A servo motor's encoder board sits bare on the motor's rear face and needs a cover against dust and knocks. Positions are from the motor's axis, heights from its rear face.

- Motor: eight-sided, 174 mm across flats.
- Board: 56 mm across, on the axis, 6 mm up.
- Fixing: four M4 threads, 8 mm deep, on a radius of 72 mm at 45 degrees.
- An M12 socket rises 64 mm off the axis, midway between two of the threads. Its plug's nut, 17 mm across, stops at 16.4 mm height and must squeeze a sealing ring to 1.6 mm on the cover.
- A gasket, 0.8 mm when squeezed, lies under the rim and round each thread.
- Anything that can burn must be flame-retardant to V-0, and the cover must be easy to spot on a black motor.
- Three motors a robot make 9,000 covers a year.

At 9,000 a year an injection mould pays for itself, and one shot gives the walls, bosses and colour. PC-ABS comes in a V-0 grade and takes knocks. It is moulded in red, so it shows up on the motor.

The cap is a low skirt with a dome on it. The skirt's height follows from the plug: 0.8 mm of gasket, 14 mm of skirt and 1.6 mm of ring make 16.4 mm. It is 168 mm across, just inside the motor's flats.

The dome is 94 mm across and 44 mm high. It covers the board all round and leaves 9.8 mm beside the plug's nut. Half its top slopes by 8 degrees.

Walls are 2.5 mm throughout. The screw bosses are 10 mm across round holes of 4.9 mm, which keeps them about as thick as the walls. Skirt and dome have 2 and 5 degrees of draft, and rounded edges, but the slope cuts most of the dome's rounding away at its low end and leaves a blunt edge there.

The model, in CadQuery:

```python
"""Main cap. z = 0 is the underside of its rim, 0.8 mm above the motor's rear face; the socket lies toward +x."""

import math
import cadquery as cq

CLEAR = 4.5  # ISO 273

# Motor
SKIRT_WIDTH, DOME_WIDTH, CAP_HEIGHT = 168, 94, 44
SOCKET = 64
SIGNAL = 12

# Cap
WALL = 2.5
SKIRT = 14
SLOPE = 8
BOSS = 5

DRAFT = SKIRT * math.tan(math.radians(1))


def octagon(half):
    """The corners of a regular octagon with flats toward x and y."""
    u = half * (math.sqrt(2) - 1)
    return [(half, -u), (half, u), (u, half), (-u, half), (-half, u), (-half, -u), (-u, -half), (u, -half)]


def pad(half, radius, start, end, draft, edge):
    """Extrudes a rounded octagon upward. It narrows by draft; edge rounds its far rim."""
    return (
        cq.Workplane("XY", origin=(0, 0, start))
        .polyline(octagon(half - radius))
        .close()
        .offset2D(radius)
        .extrude(end - start, taper=draft)
        .faces(">Z")
        .edges()
        .fillet(edge)
    )


def at_screws(solid):
    return (
        cq.Workplane("XY")
        .polarArray(72, 45, 360, 4)
        .eachpoint(lambda loc: solid.moved(loc), True)
    )


def cap_body(wall=0):
    """The outside of a cap, or with a wall, the room in it."""
    skirt = pad(SKIRT_WIDTH / 2 - wall, 30 - wall, 0, SKIRT - wall, 2, 4 - wall)
    half, top = DOME_WIDTH / 2 - wall, CAP_HEIGHT - wall
    dome = pad(half, 20 - wall, 1, top, 5, 10 - wall)
    slope = (
        cq.Workplane("XZ")
        .polyline([(0, top), (-half, top), (-half, top - half * math.tan(math.radians(SLOPE)))])
        .close()
        .extrude(half, both=True)
    )
    body = skirt.union(dome).cut(slope)
    if wall:
        body = body.cut(at_screws(cq.Solid.makeCone(BOSS - DRAFT, BOSS, SKIRT)))
    return body


def cut_pins(body):
    """The holes for the screws and for the encoder's socket."""
    screw, signal = CLEAR / 2 + 0.2, SIGNAL / 2 + 0.6
    socket = cq.Solid.makeCone(signal, signal - DRAFT, SKIRT, cq.Vector(SOCKET, 0, 0))
    return (
        body.cut(at_screws(cq.Solid.makeCone(screw, screw - DRAFT, SKIRT)))
        .cut(cq.Workplane(obj=socket))
    )


result = cut_pins(cap_body().cut(cap_body(WALL)))
```
